A depth camera looks out through the front of our delivery robot. I need the ring that finishes the hole in the shell and carries the camera's window.

Take the bottom of the shell's recess as zero, outward positive. The recess is 52.4 mm across and 1 deep at its top and bottom, and the hole inside it is 46 across. The shell's front is crowned from side to side with a radius of 1800, so the recess is only 0.8 deep at its left and right. The window is a plastic disc, 32 across and 1 thick, fitted from behind. The front of the lens is at −6 and is 18 across. It needs a free cone of 100°.

The ring is 150 mm above the floor, where trolleys and cleaning cloths will catch it. Nothing should be left to snag, and no screws should show. One per robot, 3,000 a year.

The ring has to fill a recess, centre itself in a hole and hold a disc behind it. One small ABS moulding does all three, and is bonded in.

The rim is 52 across and 1.8 thick, so it stands only 0.8 proud of the shell at top and bottom and 1.0 at the sides, with a sloped edge that a cloth slides over. A neck of 45.6 centres it in the 46 hole.

From there the ring dishes inward to an opening of 28, at −4. The window is bonded to its back on a land 2 wide and ends at −5, which leaves 1 mm to the lens. The dish opens at about 60° to the axis, wider than the 50° that the camera needs.

The outside is widest at 0, where the mould parts, and narrows from there to the rear and to the front. The inside widens to the front, so a two-part mould needs no slides. A flat of 0.5 on the rim makes room for what is left of the gate. A plain flat would cut away nearly all of the sloped edge there: over a length of 10 the rim would stand too square above the shell, by about 0.7 in the middle and 0.2 at the ends, and a cloth could catch. So the slope is carried across the flat, at 45° from 1.2 up to the front, and no more stands square there than beside it: 0.2.

The model, in build123d:

```python
"""Camera bezel. A dished ring; z = 0 is its seat in the shell."""

from build123d import *

GATE_FLAT = 0.5
BEZEL_D = 52
BEZEL_HOLE = 46
WINDOW_D = 32

rim, neck, eye = BEZEL_D / 2, BEZEL_HOLE / 2 - 0.2, WINDOW_D / 2 - 2
with BuildPart() as bezel:
    with BuildSketch(Plane.XZ):
        Polygon((rim, 0), (rim - 0.05, 1.2), (rim - 0.6, 1.8), (neck - 1, 1.8), (eye + 0.1, -2.6), (eye, -4), (eye + 3, -4), (neck - 0.1, -1), (neck, 0), align=None)
    revolve(axis=Axis.Z)
    split(bisect_by=Plane.YZ.offset(rim - GATE_FLAT), keep=Keep.BOTTOM)
    split(bisect_by=Plane((rim - GATE_FLAT, 0, 1.2), z_dir=(1, 0, 1)), keep=Keep.BOTTOM)  # carries the rim's slope across the flat

result = bezel.part
```
